This is the lower side cover of a drone's hub. It keeps spray off the electronics and carries no flight loads. Heights are from the plane of the arms' axes, plan positions from the hub's centre. The nose points to -y.

The hub's plan has sixteen corners: (±165, ±34), (±135, ±72), (±126, ±118) and (±44, ±165). The lower plate's edge runs 11 mm inside that plan, with its underside at -26, and a foam strip round the edge, 3.5 mm wide and reaching from -26 to -21, must be squeezed. M3 threads in the plate are at (±22, ±134). The upper cover meets this one at height 0, with its outer face 3.5 mm inside the plan, and the seam between them is filled with silicone. Six rubber collars at 0, 60 … 300 degrees have 44 mm necks from radius 156 to 163.5, then a 49 mm rim. Four leg feet bolt to the plate at (±110, ±66), each 49 mm wide in y. Hoses and leads need the underside open within 120 mm of the centre. Outdoor use, farm chemicals, -10 to 40 °C; 1,500 a year.

A thin skin that meets stones and chemicals, and is wanted by the thousand, suits moulded glass-filled nylon. The wall is 2.5 mm. It leans inward toward the bottom, which gives ample draft for a core that forms the inside.

Along the foam the wall's inner face is 2 to 3 mm from the plate's edge, so the 3.5 mm foam strip is squeezed. The shell ends 0.2 mm below the arms' plane. Six half-round notches take the lower halves of the collars' necks, with the wall's outer face just behind their rims.

Four posts, 12 mm across at the top, rise to the plate's underside at the screws. They are bored from below, so the screw heads sit inside with 2.5 mm of plastic under them. The floor is only a ring that stiffens the lower edge and leaves the middle open. Four notches, 56 mm wide, clear the leg feet. Grooves 1.5 mm deep mark the nose and the two front arms. They leave 1 mm of wall, which is its weakest spot against stones.

CAD program (CadQuery, mm):

```python
"""Lower shell. Z counts up from the ground; the plane of the arms' axes, the brief's height 0, lies at ARM_Z."""

import math
import cadquery as cq

ARMS = 6
ARM_ANGLES = [360 // ARMS * k for k in range(ARMS)]
ARM_Z = 514
CLEARANCE = {3: 3.4, 4: 4.5, 5: 5.5, 6: 6.6}
HUB_APOTHEM = 165
HUB_SHOULDER_X, HUB_WAIST, HUB_SIDE_Y = 126, (135, 72), 34
PLATE_T = 2
SADDLE_H = 24
LOWER_PLATE_Z = ARM_Z - SADDLE_H - PLATE_T
SHELL_WALL, SHELL_FLOOR_INSET, SHELL_BOTTOM_Z = 2.5, 30, 476
LOWER_SHELL = [(SHELL_BOTTOM_Z, 13), (483, 7), (ARM_Z - 0.2, 2)]  # height, inset from the outline
SHELL_SCREWS = [(sx * 22, sy * 134) for sx in (1, -1) for sy in (1, -1)]
VENTS, VENT_PITCH, VENT_W, VENT_DEPTH, VENT_TOP_Z = 5, 11, 4, 1.5, 502
COLLAR_NECK_D = 44
COLLAR_X = (156, 163.5, 170)
LEG_Y = 66


def tan(degrees):
    return math.tan(math.radians(degrees))


def polar(radius, degrees):
    return radius * math.cos(math.radians(degrees)), radius * math.sin(math.radians(degrees))


def post(places, d, z0, z1, draft=0):
    """Round bosses or holes from z0 up to z1: d across at z1, and wider toward z0 by the draft."""
    wide = d + 2 * (z1 - z0) * tan(draft)
    return cq.Workplane("XY", origin=(0, 0, z0)).pushPoints(places).circle(wide / 2).extrude(z1 - z0, taper=draft)


def outline_points(inset):
    """The hub's sixteen-sided plan, square to each arm, moved inward by inset."""
    nx, ny = polar(1, 60)
    quarter = [
        (HUB_APOTHEM, HUB_SIDE_Y),
        HUB_WAIST,
        (HUB_SHOULDER_X, (HUB_APOTHEM - nx * HUB_SHOULDER_X) / ny),
        (HUB_APOTHEM * (1 - ny) / nx, HUB_APOTHEM),
    ]
    half = quarter + [(-x, y) for x, y in reversed(quarter)]
    ring = [cq.Vector(x, y, 0) for x, y in half + [(-x, -y) for x, y in half]]
    points = []
    for k, corner in enumerate(ring):
        before = (corner - ring[k - 1]).normalized()
        after = (ring[(k + 1) % len(ring)] - corner).normalized()
        inward = cq.Vector(-before.y - after.y, before.x + after.x, 0) * (1 / (1 + before.dot(after)))
        moved = corner + inward * inset
        points.append((moved.x, moved.y))
    return points


def outline(inset, z=0):
    return cq.Wire.makePolygon([cq.Vector(x, y, z) for x, y in outline_points(inset)], close=True)


def hub_body(levels, wall=0):
    """A faceted solid through the hub's plan at each (height, inset)."""
    return cq.Workplane(obj=cq.Solid.makeLoft([outline(inset + wall, z) for z, inset in levels], True))


def leg_ways():
    """The four openings in the lower shell through which the leg sockets reach the plate."""
    return (
        cq.Workplane("XY", origin=(0, 0, SHELL_BOTTOM_Z - 1))
        .rarray(90 + 180, 2 * LEG_Y, 2, 2)
        .rect(180 - 90, 2 * 28)
        .extrude(LOWER_PLATE_Z + 0.5 - (SHELL_BOTTOM_Z - 1), taper=3)
    )


def lower_shell_room(wall):
    return hub_body(
        [
            (SHELL_BOTTOM_Z + wall, LOWER_SHELL[0][1] - wall / 2),
            (LOWER_SHELL[1][0] + wall / 3, LOWER_SHELL[1][1]),
            (ARM_Z + 0.8, LOWER_SHELL[2][1] - 0.15),
        ],
        wall,
    )


(low_z, low_inset), (high_z, high_inset) = LOWER_SHELL[1:]
floor_opening = cq.Workplane("XY").add(outline(SHELL_FLOOR_INSET, SHELL_BOTTOM_Z)).toPending().extrude(SHELL_WALL)
shell = (
    hub_body(LOWER_SHELL)
    .cut(lower_shell_room(SHELL_WALL))
    .cut(floor_opening)
    .union(post(SHELL_SCREWS, 22, SHELL_BOTTOM_Z, SHELL_BOTTOM_Z + SHELL_WALL))
    .union(post(SHELL_SCREWS, 12, SHELL_BOTTOM_Z + 1, LOWER_PLATE_Z, 2))
    .cut(post(SHELL_SCREWS, 7.5, SHELL_BOTTOM_Z, LOWER_PLATE_Z - SHELL_WALL, 2))
    .cut(post(SHELL_SCREWS, CLEARANCE[3], SHELL_BOTTOM_Z, LOWER_PLATE_Z))
)

lean = (low_inset - high_inset) / (high_z - low_z)
floor = HUB_APOTHEM - low_inset - VENT_DEPTH
for angle, pitch, top in ((270, VENT_PITCH, VENT_TOP_Z), (240, 7, 490), (300, 7, 490)):
    for k in range(VENTS):
        groove = (
            cq.Workplane("XZ")
            .workplane(offset=(k - (VENTS - 1) / 2) * pitch)
            .polyline([
                (floor - 4 * lean, low_z - 4),
                (floor + 8, low_z - 4),
                (floor + 8, top),
                (floor + (top - low_z) * lean, top),
            ])
            .close()
            .extrude(VENT_W / 2, both=True)
            .rotate((0, 0, 0), (0, 0, 1), angle)
        )
        shell = shell.cut(groove)

shell = shell.cut(leg_ways())

# The six round ways through the shells in which the collars sit.
arm_way = (
    cq.Workplane("YZ", origin=(COLLAR_X[0] - 8, 0, ARM_Z))
    .circle(COLLAR_NECK_D / 2)
    .extrude(COLLAR_X[2] - COLLAR_X[0] + 8)
)
for angle in ARM_ANGLES:
    shell = shell.cut(arm_way.rotate((0, 0, 0), (0, 0, 1), angle))

result = shell
```
